We need the bearing housing for the pins at both ends of a glazing robot's two lift cylinders. One housing joins the column's two 12 mm side plates, whose outer faces lie 56 mm either side of the middle. The other joins the boom's two 10 mm cheeks, with outer faces at 72.8 mm; one piece should serve both. In each, a 40 mm pin turns in two self-lubricating bronze bushes, 46 mm outside and 40 mm long, one at each end of the housing. The cylinder eyes start 80 mm from the middle, and a 6 mm thrust washer of 60 mm diameter goes between eye and housing. Each cylinder pushes with up to 72 kN at its eye, and the boom swings through 90 degrees. It works outdoors, and we need 120 a year.

Two bushes must share one axis although they sit in a weldment. A single tube through both plates does that better than two short rings, and it ties the plates together. It is turned and drilled from S355 bar, which welds to the plates without special care. The bush seats are bored in one line after welding, when the distortion has happened.

The length is 147 mm. Each end stands at 73.5 mm, so with the washer 0.5 mm is left to each eye. It also reaches just past the wider pair of plates, so the same piece suits both places.

The outside is 60 mm, equal to the washer, which is therefore backed over its whole face. With the 46 mm bore that leaves a 7 mm wall. At 72 kN a bush sees 72,000 / (40 × 40) = 45 MPa on average. The bore runs straight through at one size, and 0.5 mm lead-ins start the bushes.

The part in FreeCAD (millimetres):

```python
"""Lift boss, with its seats bored to size. It stands on one end, so the brief's middle lies at z = 73.5."""

import FreeCAD as App
import Part
from FreeCAD import Vector

BIG_BUSH = (40, 46, 40)
BIG_BOSS_D = 60
LIFT_WASHER_T = 6
LIFT_Y = 100
LIFT_EYE_W = 40
LIFT_IN = LIFT_Y - LIFT_EYE_W / 2


def ring(bore, d, length, edge=0.5):
    """A ring, with a lead-in at every edge."""
    axis = Vector(0, 0, 1)
    outside = Part.makeCylinder(d / 2, length, Vector(0, 0, 0), axis)
    inside = Part.makeCylinder(bore / 2, length, Vector(0, 0, 0), axis)
    body = outside.cut(inside)
    rims = [e for e in body.Edges if isinstance(e.Curve, Part.Circle)]
    return body.makeChamfer(edge, rims)


d = BIG_BOSS_D
bush = BIG_BUSH
length = 2 * (LIFT_IN - LIFT_WASHER_T) - 1

boss = ring(bush[1], d, length)

result = boss
Part.show(result)
```
